A short link swings the side arm of a paving clamp. It is pinned between two equal lugs on the arm; one lug is wanted.
- Datum: the link's pin axis, an M12 bolt.
- The arm's cross tube, 50 mm square with corners rounded to 8 mm, runs parallel to that axis. Its near face lies 65 mm away, centred on the pin.
- The link is 12 mm thick and its end has a 17 mm radius. It turns between the lugs, which stand 13 mm apart.
- When the arm presses stones together, the link pushes with 15.7 kN on the pair: 12.8 kN toward the tube and 9.1 kN across it.
- The lug stays on the tube for the arm's life.
- 1,200 a year, used outdoors.

The push across the tube bends the lug, and its foot sees the most. Each lug takes half: 4.55 kN x 65 mm = 296 N m, with 6.4 kN of compression.

An 8 mm plate with a 38 mm foot has 8 x 38² / 6 = 1,925 mm³. That makes about 154 MPa in bending and 21 MPa in compression, together half the yield of S355. At 5 mm the same foot would reach 280 MPa, too near yield for a welded edge.

The lug is laser-cut and stays flat. Its head has a 17 mm radius round the 13 mm bolt hole, like the link's end, and the sides run nearly straight to the foot. The tube's flat is 50 - 2 x 8 = 34 mm wide, so the foot reaches 2 mm over the rounded corner at each end. The gap there is 0.25 mm, which the weld fills, and 6 mm of the corner are left for the weld to run round. The bolt presses on the hole with 7.85 kN / (12 x 8) = 82 MPa.

The model, in OpenSCAD:

```openscad
// Arm lug. The pin's axis is z, through the origin; the tube lies toward +y, leaning 24 degrees toward +x.

$fn = 96;

LUG_T = 8;
ARM_PIVOT = [516, 348];
LINK_PIN = [478, 478];
ARM_TILT = 24;  // the arm leans this far from +y toward +x
CROSS_TUBE = [50, 4];
CROSS_UP = 193;
CROSS_OUT = -87;
CLEAR_12 = 13;
eps = 0.01;

// A place on the arm, from the arm's own pivot: up along the arm, and out square to it.
function on_arm(up, out) =
    let (s = sin(ARM_TILT), c = cos(ARM_TILT))
    [up * s + out * c, up * c - out * s];

pin = LINK_PIN - ARM_PIVOT;
under = CROSS_UP - CROSS_TUBE[0] / 2;

difference() {
    linear_extrude(height = LUG_T, center = true)
        hull() {
            circle(r = 17);
            polygon([
                [0, 0],
                on_arm(under, CROSS_OUT + 19) - pin,
                on_arm(under, CROSS_OUT - 19) - pin
            ]);
        }
    cylinder(d = CLEAR_12, h = LUG_T + 2 * eps, center = true);
}
```
